This plate is the floor of a spraying drone's body; arms, legs and electronics fasten to it. Datum: body centre, x right as seen by someone facing the nose, y rearward, mm.

- Four arm roots on the diagonals: M4 screws at radii 105 and 165, 17.5 each side of the diagonal. Full thrust brings 570 N in the plate's plane to each screw.
- Four legs at (±147.3, ±70): M4 screws at −18 and +25 along a line 38.7° from x, leading outward, and ±9 across it. A hard landing can bring 165 N m a leg.
- M3: board (±61, ±26); posts 132 out on both axes; cover brackets (±166.4, ±28).
- Cable glands: M16 at (−140, ±16); M12 at (140, ±16) and (±164, 0). Antenna grommets, 5 mm, at (±46, −180).
- Cover rim, right half: (81, −198), (90, −163), (102, −163), (182, −83), (182, 83), (83, 182), on a foam seal.
- Spray mist and washing. 200 a year.

Everything the plate holds can be reached with through holes, so it is one flat blank, laser-cut and anodised.

At 2 mm thick, an arm screw bears with 570 N / (4 × 2 mm²) = 71 MPa. The legs are the harder case, because they bend the plate out of its plane. That decides 7075-T6, with nearly twice the yield strength of 6061-T6. Even so, 2 mm alone is too weak there: spread round the edge of a leg's 53 × 28 mm flange, 165 N m would bend it with about 6 × 165 000 N mm / (162 mm × (2 mm)²) = 1530 MPa, three times the 503 MPa at which 7075-T6 yields. So each leg has an 8 mm doubler of 7075-T6 between its flange and the plate, covering the flange and reaching in to the four screws of the arm root beside it, with M4 × 16 screws at all eight places. The moment crosses to the root as twist, along the flange's 53 mm side: about 3.3 × 165 000 N mm / (53 mm × (8 mm)²) = 161 MPa of shear in the doubler alone, where 7075-T6 yields at some 290 MPa. The doublers are cut from 8 mm plate, anodised and glued under the blank, which keeps spray out of the joint; the model shows them as one with it. Together they add 0.66 kg. They set the legs 8 mm lower, and the leads from the antenna grommets have to pass below the front two.

The outline follows the cover's rim and stands 1.5 mm outside it, which gives the foam seal a full seat. Screw holes are 4.5 mm for M4 and 3.4 mm for M3. Gland holes are 0.5 mm over their threads.

Two 3 mm drains, near the nose and toward the rear, let out water that gets past the seals. There are no folded edges.

The model, in FreeCAD:

```python
"""Lower plate, with the doublers of its legs."""

import math
import FreeCAD as App
import Part
from FreeCAD import Vector

ARM_Z = 520                                   # the stubs' axes over the floor
ARMS = {"front left": 225, "front right": 315, "rear right": 45, "rear left": 135}
CLEAR = {3: 3.4, 4: 4.5, 5: 5.5}              # clearance holes by thread
PLATE_T = 2
ROOT_HALF = 26
ROOT_SCREW = 17.5
RING_R = (105, 165)
DECK_Z = ARM_Z - ROOT_HALF                      # upper face of the lower plate
BELLY_Z = DECK_Z - PLATE_T
BODY_HALF, BODY_FLAT = 182, 83                # the octagon of the cover's rim
NOSE_Y, NOSE_HALF, NOSE_ROOT, CHEEK_Y = 198, 81, 90, 163        # the nose stands out between two creases
PLATE_RIM = 1.5
STANDOFF_AT = [(0, -132), (0, 132), (-132, 0), (132, 0)]
GLAND_SIZES = {12: (15, 16.7, 22, 6.6, 17), 16: (19, 21.2, 25, 10, 22)}      # by thread: flats, dome, height, bore and the nut's flats
GLAND_X, GLAND_Y, GLAND_OUTER = 140, 16, 164  # beside the battery's bay
BATTERY_GLANDS = [(-GLAND_X, -GLAND_Y), (-GLAND_X, GLAND_Y)]
GLANDS = [(-GLAND_OUTER, 0), (GLAND_X, GLAND_Y), (GLAND_X, -GLAND_Y), (GLAND_OUTER, 0)]       # meter, pump's throttle, radar, pump's supply
COAX_HOLE, COAX_X, COAX_Y = 5, 46, -180       # the two antennas' leads loop out under the nose
DRAIN_D, DRAINS = 3, [(0, -188), (0, 170)]
COVER_T = 1.6
COVER_DRAFT = 3
COVER_CORNER = 16
COVER_CREASE = 6
COVER_SCREW_Y = 28
BRACKET_HOLE = 14
BOARD_HOLES = [(x, y) for x in (-61, 61) for y in (-26, 26)]
TRACK = 660
SLEEVE_D = 32
SKID_Z = SLEEVE_D / 2
LEG_SPLAY, LEG_RAKE, LEG_TOP_Y = 21, 16, 70
LEG_WAY = Vector(math.cos(math.radians(LEG_RAKE)) * math.sin(math.radians(LEG_SPLAY)), math.sin(math.radians(LEG_RAKE)),
                 -math.cos(math.radians(LEG_RAKE)) * math.cos(math.radians(LEG_SPLAY)))
LEG_SPAN = (SKID_Z - BELLY_Z) / LEG_WAY.z     # along the leg, from the plate to the skid's axis
LEG_TOP = Vector(TRACK / 2 - LEG_SPAN * LEG_WAY.x, LEG_TOP_Y, 0)
LEG_BOLTS = [(x, y) for x in (-18, 25) for y in (-9, 9)]
DOUBLER_T, DOUBLER_EDGE = 8, 7.5              # under the plate, and how far it reaches past its screws


def cos(angle):
    return math.cos(math.radians(angle))


def both_sides(half):
    """A whole outline from its right half."""
    return half + [(-x, y) for x, y in reversed(half)]


STUBS = [App.Rotation(Vector(0, 0, 1), angle) for angle in ARMS.values()]
CORNERS = [(-1, -1), (1, -1), (1, 1), (-1, 1)]
LEG_TOPS = [App.Placement(Vector(x * LEG_TOP.x, y * LEG_TOP.y, 0),
                          App.Rotation(Vector(0, 0, 1), math.degrees(math.atan2(y * LEG_WAY.y, x * LEG_WAY.x))))
            for x, y in CORNERS]
BRACKET_X = BODY_HALF - COVER_T / cos(COVER_DRAFT)
BODY_PLAN = both_sides([(NOSE_HALF, -NOSE_Y), (NOSE_ROOT, -CHEEK_Y), (BODY_HALF + BODY_FLAT - CHEEK_Y, -CHEEK_Y), (BODY_HALF, -BODY_FLAT), (BODY_HALF, BODY_FLAT), (BODY_FLAT, BODY_HALF)])
ROOT_SCREWS = [stub.multVec(Vector(r, side * ROOT_SCREW, 0)) for stub in STUBS for r in RING_R for side in (-1, 1)]
LEG_BOLT_PLACES = [top.multVec(Vector(x, y, 0)) for top in LEG_TOPS for x, y in LEG_BOLTS]
BRACKETS = [(x * (BRACKET_X - BRACKET_HOLE), y * COVER_SCREW_Y) for x, y in CORNERS]


def plan_of(places):
    return [(place.x, place.y) for place in places]


def body_outline(inward):
    points = [Vector(x, y, 0) for x, y in BODY_PLAN]
    arcs = []
    for i, corner in enumerate(points):
        radius = COVER_CREASE if abs(corner.x) == NOSE_ROOT else COVER_CORNER
        back = (points[i - 1] - corner).normalize()
        ahead = (points[(i + 1) % len(points)] - corner).normalize()
        half = back.getAngle(ahead) / 2
        reach = radius / math.tan(half)
        middle = corner + (back + ahead).normalize() * (radius / math.sin(half) - radius)
        arcs.append((corner + back * reach, middle, corner + ahead * reach))
    edges = []
    for (start, middle, end), following in zip(arcs, arcs[1:] + arcs[:1]):
        edges.append(Part.Arc(start, middle, end).toShape())
        edges.append(Part.makeLine(end, following[0]))
    return Part.Face(Part.Wire(edges)).makeOffset2D(-inward)


def holes(places, diameter):
    """Drills through the plate and its doublers."""
    return [Part.makeCylinder(diameter / 2, DOUBLER_T + PLATE_T, Vector(x, y, -DOUBLER_T)) for x, y in places]


# A doubler joins a leg's screws to those of the arm root beside it: here the outermost at the rear right, counter-clockwise
root, leg = plan_of(ROOT_SCREWS[8:12]), plan_of(LEG_BOLT_PLACES[8:12])
DOUBLER = [root[1], root[0], leg[0], leg[2], leg[3], root[3]]

plate = body_outline(-PLATE_RIM).extrude(Vector(0, 0, PLATE_T))

doublers = []                                 # separate blanks, glued and screwed on
for x, y in CORNERS:
    points = [Vector(x * a, y * b, 0) for a, b in DOUBLER][::x * y]
    blank = Part.Face(Part.makePolygon(points + points[:1])).makeOffset2D(DOUBLER_EDGE)
    doublers.append(blank.extrude(Vector(0, 0, -DOUBLER_T)))
plate = plate.fuse(doublers).removeSplitter()

drills = holes(plan_of(ROOT_SCREWS + LEG_BOLT_PLACES), CLEAR[4])
drills += holes(STANDOFF_AT + BRACKETS + BOARD_HOLES, CLEAR[3])
for places, size in zip((GLANDS, BATTERY_GLANDS), GLAND_SIZES):
    drills += holes(places, size + 0.5)
drills += holes([(-COAX_X, COAX_Y), (COAX_X, COAX_Y)], COAX_HOLE)
drills += holes(DRAINS, DRAIN_D)

result = plate.cut(drills)
Part.show(result)
```
